- Housing of a 12 V brushed motor: holds magnets and front bush, and closes the magnetic circuit.
- Datum: mounting face z = 0, z toward the rear; angles from the end cap's key.
- Gearbox: locating hole 7.5 across in a 1.5 mm floor, with a 0.4 mm lead-in at 45° toward the motor; pinion starts at z = -2.1. Two M2.5 screws at radius 9.5, at -62° and 118°, reach z = 2.0.
- Front bush: 5.22 across, 3.5 long.
- Two magnets: 130° arcs, 23.5 inside, 30.54 outside, 14 long, centred at 78° and 258°, each held within half a degree.
- End cap: plug 30.6 across, 2.5 deep; flange 33 across from z = 19.8; key 1.3 wide, 0.7 deep; two pockets 3.6 wide at 28° and 208°, for holding it permanently.
- Torque reaction 33 mN m.
- 30,000 a year.

A magnetic housing with a bearing seat, made 30,000 times, suits deep drawing from DC01. The steel is soft enough to draw and carries the magnets' flux round the wall, which is 1.2 mm thick.

The neck is drawn from the same sheet. It is 7.4 across and 1.8 high, so it centres the motor in the gearbox and also holds the bush, in a seat sized to 5.20.

A 1.2 mm floor is short for M2.5 threads. Two collars plunged inward bring the thread to 2.0 mm, just where the screws end. Four half-sheared stops, 0.7 high, stand 0.1 from the magnets' ends, which at their radius is under half a degree.

The rim has a 1.4 mm notch for the cap's key. At two places it is staked inward by 0.6 into the cap's pockets, so no screws are needed there.

The model, in CadQuery:

```python
"""Can."""

from math import asin, cos, degrees, radians, sin
import cadquery as cq

SMALL_THREAD = 2.5
MOTOR_SCREW_R = 9.5
MOTOR_SCREW_ANGLE = 50
CAN_D, CAN_L = 33, 19.8
CAN_T, CAN_CORNER_R = 1.2, 1.2
NECK_BORE, NECK_H, NECK_ROOT_R = 5, 1.8, 0.3
PLUNGE_D, PLUNGE_H = 3.3, 0.8  # open collars, plunged from the metal of their holes and tapped for the motor screws
PIP_D, PIP_H, PIP_R, PIP_PLAY = 2, 0.7, 12.8, 0.1  # half-sheared stops at both ends of each magnet
KEY_ANGLE, KEY_W, KEY_L = 12, 1.4, 0.8
STAKE_ANGLE, STAKE_W, STAKE_L, STAKE_IN = 40, 2.4, 0.9, 0.6
MOTOR_SEAT_D = 5.2
MAGNET_ARC = 130
CAN_BORE = CAN_D - 2 * CAN_T
MAGNET_ANGLES = (90, 270)
PIP_ANGLE = MAGNET_ARC / 2 + degrees(asin((PIP_D / 2 + PIP_PLAY) / PIP_R))


def polar(r, angle, centre=(0, 0)):
    return centre[0] + r * cos(radians(angle)), centre[1] + r * sin(radians(angle))


CAN_HOLES = [polar(MOTOR_SCREW_R, a - MOTOR_SCREW_ANGLE - KEY_ANGLE) for a in (0, 180)]
CAN_PIPS = [polar(PIP_R, a + side * PIP_ANGLE - KEY_ANGLE) for a in MAGNET_ANGLES for side in (-1, 1)]


def sector(bore, outside, arc):
    """A piece of a ring, centred on +X."""
    return (
        cq.Workplane("XY", origin=(0, 0, CAN_L))
        .moveTo(*polar(bore / 2, -arc / 2))
        .lineTo(*polar(outside / 2, -arc / 2))
        .threePointArc(polar(outside / 2, 0), polar(outside / 2, arc / 2))
        .lineTo(*polar(bore / 2, arc / 2))
        .threePointArc(polar(bore / 2, 0), polar(bore / 2, -arc / 2))
        .close()
        .extrude(-STAKE_L)
    )


def can_shell(length=CAN_L, neck=NECK_H):
    """The drawn cup with its bearing neck."""
    bore, neck_r = CAN_BORE / 2, NECK_BORE / 2
    outer_r = CAN_CORNER_R + CAN_T
    mouth_r = NECK_ROOT_R + CAN_T
    return (
        cq.Workplane("XZ")
        .moveTo(neck_r, -neck)
        .lineTo(neck_r + CAN_T, -neck)
        .lineTo(neck_r + CAN_T, -NECK_ROOT_R)
        .tangentArcPoint((neck_r + CAN_T + NECK_ROOT_R, 0), relative=False)
        .lineTo(CAN_D / 2 - outer_r, 0)
        .tangentArcPoint((CAN_D / 2, outer_r), relative=False)
        .lineTo(CAN_D / 2, length)
        .lineTo(bore, length)
        .lineTo(bore, CAN_T + CAN_CORNER_R)
        .tangentArcPoint((bore - CAN_CORNER_R, CAN_T), relative=False)
        .lineTo(neck_r + mouth_r, CAN_T)
        .tangentArcPoint((neck_r, CAN_T - mouth_r), relative=False)
        .close()
        .revolve(360, (0, 0, 0), (0, 1, 0))
    )


def can_blank():
    """The can before it is staked; its key notch lies on +X."""
    seat = cq.Workplane("XY", origin=(0, 0, -NECK_H)).circle(MOTOR_SEAT_D / 2).extrude(NECK_H + CAN_T)
    collars = cq.Workplane("XY").pushPoints(CAN_HOLES).circle(PLUNGE_D / 2).extrude(CAN_T + PLUNGE_H)
    threads = cq.Workplane("XY").pushPoints(CAN_HOLES).circle(SMALL_THREAD / 2).extrude(CAN_T + PLUNGE_H)
    pips = cq.Workplane("XY").pushPoints(CAN_PIPS).circle(PIP_D / 2).extrude(CAN_T + PIP_H)
    dents = cq.Workplane("XY").pushPoints(CAN_PIPS).circle(PIP_D / 2).extrude(PIP_H)
    key = cq.Workplane("XY").box(4 * CAN_T, KEY_W, KEY_L).translate((CAN_D / 2, 0, CAN_L - KEY_L / 2))
    return can_shell().cut(seat).union(collars).cut(threads).union(pips).cut(dents).cut(key)


arc = degrees(2 * STAKE_W / CAN_D)
can = can_blank()
for angle in (STAKE_ANGLE - KEY_ANGLE, STAKE_ANGLE - KEY_ANGLE + 180):
    dent = sector(CAN_D - 2 * STAKE_IN, CAN_D + 1, arc)
    stake = sector(CAN_BORE - 2 * STAKE_IN, CAN_BORE + STAKE_IN, arc)
    can = can.cut(dent.rotate((0, 0, 0), (0, 0, 1), angle))
    can = can.union(stake.rotate((0, 0, 0), (0, 0, 1), angle))

result = can
```
